This pulley turns the middle one of three coaxial wrist shafts. Datum: the rear end of its drive tube.

The tube is 35 mm in diameter, with a 26 mm bore at its rear end. A key 6 mm wide and 20 mm long is centred 14 mm ahead of the datum and stands 1.5 mm proud. The HTD belt, 8 mm pitch and 20 mm wide, runs between 35 and 55 mm behind the datum, from a 32-tooth motor pulley; the ratio is one to one. That pulley guides the belt's rear edge.

Inside, a 39 mm coupling reaches to 3 mm behind the datum, and its 20 mm shaft goes on through the tube. Outside, another pulley with a 55 mm bore begins 30 mm behind the datum; the bore narrows 26 mm ahead of it. The coupling, your pulley and the outer one turn at different speeds.

Peak torque is 30 N m. Fitters must be able to pull your pulley off from behind. We build 400 a year.

Teeth and tube are apart, so the pulley becomes a sleeve between two turning neighbours. Its hub is 51 mm outside, with 2 mm to the outer pulley's bore. Inside it is 42 mm, with 1.5 mm to the coupling. At 30 N m the 4.5 mm wall sees about 2 MPa of shear. The belt then pulls with at least 740 N, 43 mm behind the lip, and bends the wall with about 4.5 MPa; 7075-T6 bears both easily.

The front 24 mm grip the tube with a bore 0.07 mm under size and a keyway. The hub goes on warm until a 30 mm lip stops on the tube's end. That sets the belt's place without measuring, and the 20 mm shaft passes through the lip.

The 32 teeth are 22 mm wide. An 86 mm flange guards the front edge, and the rear stays open so that the belt can be hung on.

Four M6 threads on a 58 mm circle, 12 mm deep in the rear face, take the puller, which bears on the tube's end inside the lip. They lie under teeth, where the rim is thickest. The part is turned from 7075-T6, its teeth milled, then anodised.

The part in CadQuery (millimetres):

```python
"""A5 pulley. Z points forward from its rear face; the datum, the tube's rear end, lies at z = 56."""

import math
import cadquery as cq

DRIVEN = 0.07
PITCH = 1
TAP_DRILL = 5
DRILL_POINT = 140
KEY_WIDTH = 6
KEY_HEIGHT = 4
KEY_SUNK = 2.5
A5_TUBE = 35
BELT_PITCH = 8
PULLEY_WIDTH = 22
REAR_TEETH = 32
REAR_PULLEY = round(REAR_TEETH * BELT_PITCH / math.pi - 1.37, 2)


def polar(radius, angle, about=(0, 0)):
    return about[0] + radius * math.cos(math.radians(angle)), about[1] + radius * math.sin(math.radians(angle))


def tooth_gap():
    """The tooth gap on X: profile H8M of ISO 13050, for HTD 8M belts."""
    sunk, root, flare, tip = 0.975, 2.629, 7, 1.024
    outside = REAR_PULLEY / 2
    centre, crown = (outside - sunk, 0), outside + 0.02 - tip

    # The tip's round is centred on the crown circle, beside the straight flank
    beside = polar(root + tip, 90 + flare, centre)
    along = polar(1, flare)
    ahead = beside[0] * along[0] + beside[1] * along[1]
    flank = math.sqrt(ahead**2 + crown**2 - beside[0] ** 2 - beside[1] ** 2) - ahead
    tip_centre = polar(flank, flare, beside)
    tip_angle = math.degrees(math.atan2(tip_centre[1], tip_centre[0]))

    bottom = polar(root, 180, centre)
    foot = polar(root, 90 + flare, centre)
    head = polar(flank, flare, foot)
    middle = polar(tip, (flare - 90 + tip_angle) / 2, tip_centre)
    end = polar(tip, tip_angle, tip_centre)

    return (
        cq.Workplane("XY")
        .moveTo(foot[0], -foot[1])
        .threePointArc(bottom, foot)
        .lineTo(*head)
        .threePointArc(middle, end)
        .lineTo(outside + 2, end[1])
        .lineTo(outside + 2, -end[1])
        .lineTo(end[0], -end[1])
        .threePointArc((middle[0], -middle[1]), (head[0], -head[1]))
        .close()
        .extrude(PULLEY_WIDTH)
    )


def tapped_hole(d, depth):
    """A tapped blind hole going up from z = 0, with its drill point."""
    deep = depth + 2 * PITCH
    tip = deep + TAP_DRILL / 2 / math.tan(math.radians(DRILL_POINT / 2))
    return (
        cq.Workplane("XZ")
        .polyline([
            (0, -0.5), (d / 2, -0.5), (d / 2, depth),
            (TAP_DRILL / 2, depth), (TAP_DRILL / 2, deep), (0, tip),
        ])
        .close()
        .revolve(360, (0, 0, 0), (0, 1, 0))
    )


# Corners (radius, z) of the outside from the bottom up, then of the bore from the top down; ends are chamfered
chamfer = 0.5
rim = REAR_PULLEY / 2
seat = (A5_TUBE - DRIVEN) / 2
profile = [
    (rim - chamfer, 0), (rim, chamfer), (rim, 22),
    (43, 22), (43, 24),
    (25.5, 24), (25.5, 80 - chamfer), (25.5 - chamfer, 80),
    (seat + chamfer, 80), (seat, 80 - chamfer), (seat, 56),
    (15, 56), (15, 54),
    (21, 54), (21, chamfer), (21 + chamfer, 0),
]
pulley = cq.Workplane("XZ").polyline(profile).close().revolve(360, (0, 0, 0), (0, 1, 0))

# teeth
gap = tooth_gap().val()
pulley = pulley.cut(
    cq.Workplane("XY").polarArray(0, 0, 360, REAR_TEETH).eachpoint(lambda loc: gap.moved(loc))
)

# puller threads
tap = tapped_hole(6, 12).val()
pulley = pulley.cut(
    cq.Workplane("XY")
    .polarArray(58 / 2, 45 + 180 / REAR_TEETH, 360, 4)
    .eachpoint(lambda loc: tap.moved(loc))
)

# How far the hub's keyway reaches from the axis: DIN 6885
key_top = A5_TUBE / 2 + KEY_HEIGHT - KEY_SUNK + 0.2
pulley = pulley.cut(
    cq.Workplane("XY").box(key_top, KEY_WIDTH, 80, centered=(False, True, False))
)

result = pulley
```
